The front rod takes an air cylinder's force to the customer's tooling: 1,650 N each way, with shocks of up to 6.6 kN when the piston lands at either end. One per cylinder, 20,000 a year.

Datum is its inner face, which clamps a flange with a 15.2 mm hole. Measured outward:
- a steel stud enters from that side: a 14.98 mm pilot to 10.5 mm, then M14x1.5 from 15 to 30 mm. The joint is tightened to 50 Nm, 17.9 kN
- a sleeve of 20.05 mm bore covers the first 23 mm
- the rod slides in a 20 H7 bronze bush and a 20 mm seal with wiper. When retracted, the cap's nose ends at 141 mm
- the tooling seats on a shoulder at 152 mm, with M16x1.5 to 184 mm.

A spanner must be able to hold the rod when it is retracted. Factory hall, unlubricated air.

A seal running on dry air wants a hard, smooth surface, so the rod is cut from C45 bar bought ground, chromed and polished to 20 f7. Only the ends are worked.

The inner end has a 15 mm pilot hole, 13 mm deep, which centres the stud, then M14x1.5 to 35 mm, so the stud never bottoms. The wall round the pilot is 136 mm² and carries the 17.9 kN clamp at 131 MPa, or about 173 MPa at its chamfered face.

The outer end has a 3 mm relief of 13.7 mm behind the M16 thread, so that the tooling seats on the shoulder. There 6.6 kN gives 45 MPa. A 2 mm cone from 18.5 mm leads the rod into its seal at assembly.

Four flats, 17 mm across, reach 10 mm back from the shoulder. Between shoulder and nose there are 11 mm, so they take a spanner and never enter the wiper. The bare ends are oiled.

CAD program (CadQuery, mm):

```python
"""Front rod."""

from math import radians, tan
import cadquery as cq

STROKE = 80
BODY_L = 106 + STROKE
DRILL_ANGLE = 140
EDGE = 0.3  # broken edges
CAP_L = 31
SPIGOT_L = 6
BARREL_L = BODY_L - 2 * CAP_L
BUFFER_L = 4
PISTON_BORE = 15
PISTON_L = BARREL_L - STROKE - 2 * (SPIGOT_L + BUFFER_L)
SPEAR_FLANGE = 6
ROD_D = 19.97
ROD_M = 16
ROD_THREAD_L = 32
RELIEF_D, RELIEF_L, ROD_TIP, CONE_D, CONE_L = 13.7, 3, 1.2, 18.5, 2
FLATS_AF, FLATS_L, FLAT_ROOT_R = 17, 10, 2
SHOULDER_OUT = 37  # ISO 15552: shoulder ahead of the cap, retracted
ROD_SEAT = PISTON_L / 2 + SPEAR_FLANGE
FRONT_PLAIN = BODY_L / 2 + SHOULDER_OUT + STROKE / 2 - ROD_SEAT
FRONT_L = FRONT_PLAIN + ROD_THREAD_L
STUD_M = 14
STUD_CORE = 12.5
PILOT_DEPTH, JOINT_TAP, JOINT_DEPTH = 13, 35, 38


def slope(length, angle):
    return length * tan(radians(angle))


def point(d):
    """Length of a drill's point."""
    return slope(d / 2, 90 - DRILL_ANGLE / 2)


def section(*corners):
    """Half section of a round piece, from (diameter, z) corners."""
    return cq.Workplane("XZ").polyline([(d / 2, z) for d, z in corners]).close()


def spanner_flat(length):
    """What a flat takes away beyond x = 0, down to z = -length, where it runs out in a radius."""
    return (
        cq.Workplane("XY")
        .box(length, 4 * length, 2 * length, centered=(False, True, True))
        .edges("|Y")
        .fillet(FLAT_ROOT_R)
    )


def rod_end(shoulder, tip):
    """Outline from the thread's tip to the end of the cone that leads the rod into its seal."""
    return [
        (ROD_M - 2 * ROD_TIP, tip),
        (ROD_M, tip - ROD_TIP),
        (ROD_M, shoulder + RELIEF_L),
        (RELIEF_D, shoulder + RELIEF_L),
        (RELIEF_D, shoulder),
        (CONE_D, shoulder),
        (ROD_D, shoulder - CONE_L),
    ]


PILOT_HOLE = [(PISTON_BORE + 2 * EDGE, 0), (PISTON_BORE, EDGE), (PISTON_BORE, PILOT_DEPTH), (STUD_M, PILOT_DEPTH)]

rod = section(
    (0, FRONT_L), *rod_end(FRONT_PLAIN, FRONT_L), (ROD_D, EDGE), (ROD_D - 2 * EDGE, 0), *PILOT_HOLE,
    (STUD_M, JOINT_TAP), (STUD_CORE, JOINT_TAP), (STUD_CORE, JOINT_DEPTH), (0, JOINT_DEPTH + point(STUD_CORE)),
).revolve(360, (0, 0, 0), (0, 1, 0))

flat = spanner_flat(FLATS_L).translate((FLATS_AF / 2, 0, FRONT_PLAIN))
for i in range(4):
    rod = rod.cut(flat.rotate((0, 0, 0), (0, 0, 1), 90 * i))

result = rod
```
